- Body of the adjustable link that bends the middle joint of the middle finger in a hand exoskeleton.
- It joins two threaded eyes whose centres are 36.2 mm apart. A technician must change that by ±3 mm without taking the link out, half of it at each eye.
- Datum: the first eye's centre. Its right-hand M2 thread runs from 5.3 to 12.4 mm, and an M2 lock nut 1.6 mm thick sits on it.
- The second eye points back at the first. Its left-hand M2 thread runs from 5.3 to 9.5 mm from its own centre, behind a plain neck that ends at 4 mm.
- At its second eye the link swings between two plates 3.8 mm apart. The lock nut, 4 mm across flats, stays outside them.
- Load: up to 9 N, push or pull.
- 150 a year.

Opposite threads make this a turnbuckle: turning the sleeve moves both eyes at once, and the link stays in place.

The length follows from the eyes. At the first end I leave 5.3 mm to the thread, 1.5 mm of adjustment and 1.6 mm for the nut, 8.4 mm in all. At the other end it is 4 + 1.5 = 5.5 mm. So 36.2 − 8.4 − 5.5 gives 22.3 mm.

Each eye then reaches 4 mm into the sleeve at the middle setting, and 2.5 to 5.5 mm over the range. Tapping 6 mm deep leaves 0.5 mm spare. A 1.6 mm bore runs through between the threads.

The outside is 3.5 mm, which passes between the plates with 0.15 mm a side. At the threads the section is 6.5 mm², so 9 N gives only 1.4 MPa. Free-cutting brass is therefore strong enough, and it turns and taps easily at this size.

CAD program (FreeCAD, mm):

```python
"""Middle sleeve, along z. z = 0 is its end at the lock nut, 8.4 mm from the first eye's centre.

Tapped M2, right-hand from z = 0 and left-hand from the other end.
"""

import math
import FreeCAD as App
import Part
from FreeCAD import Vector

PHALANX = (44, 50, 47, 41)  # knuckle to middle joint: index, middle, ring, little
TIP = (13.5, 43.5)
CRANK_TOP = (-0.5, 47)
EYE_NECK = 4
RELIEF = 1.3
SLEEVE_D = 3.5
SLEEVE_TAPPED = 6
TAKE_UP = 1.5
LINK_NUT = (2, 4, 1.6)
SLEEVE_ENDS = (EYE_NECK + RELIEF + TAKE_UP + LINK_NUT[2], EYE_NECK + TAKE_UP)  # from the right-hand and from the left-hand eye


def turned(*profile):
    """A round piece about z from its (radius, z) corners."""
    points = [Vector(r, 0, z) for r, z in profile]
    face = Part.Face(Part.makePolygon(points + points[:1]))
    return face.revolve(Vector(0, 0, 0), Vector(0, 0, 1), 360)


LINK_L = [math.dist(TIP, (l + CRANK_TOP[0], CRANK_TOP[1])) for l in PHALANX]


def tube_profile(d, bore, length):
    return [(bore / 2, 0), (d / 2 - 0.2, 0), (d / 2, 0.3), (d / 2, length - 0.3), (d / 2 - 0.2, length), (bore / 2, length)]


SLEEVE_L = [round(length - sum(SLEEVE_ENDS), 1) for length in LINK_L]
finger = 1

length, tapped = SLEEVE_L[finger], SLEEVE_TAPPED

result = turned(*tube_profile(SLEEVE_D, 2, length), (1, length - tapped), (0.8, length - tapped), (0.8, tapped), (1, tapped))
Part.show(result)
```
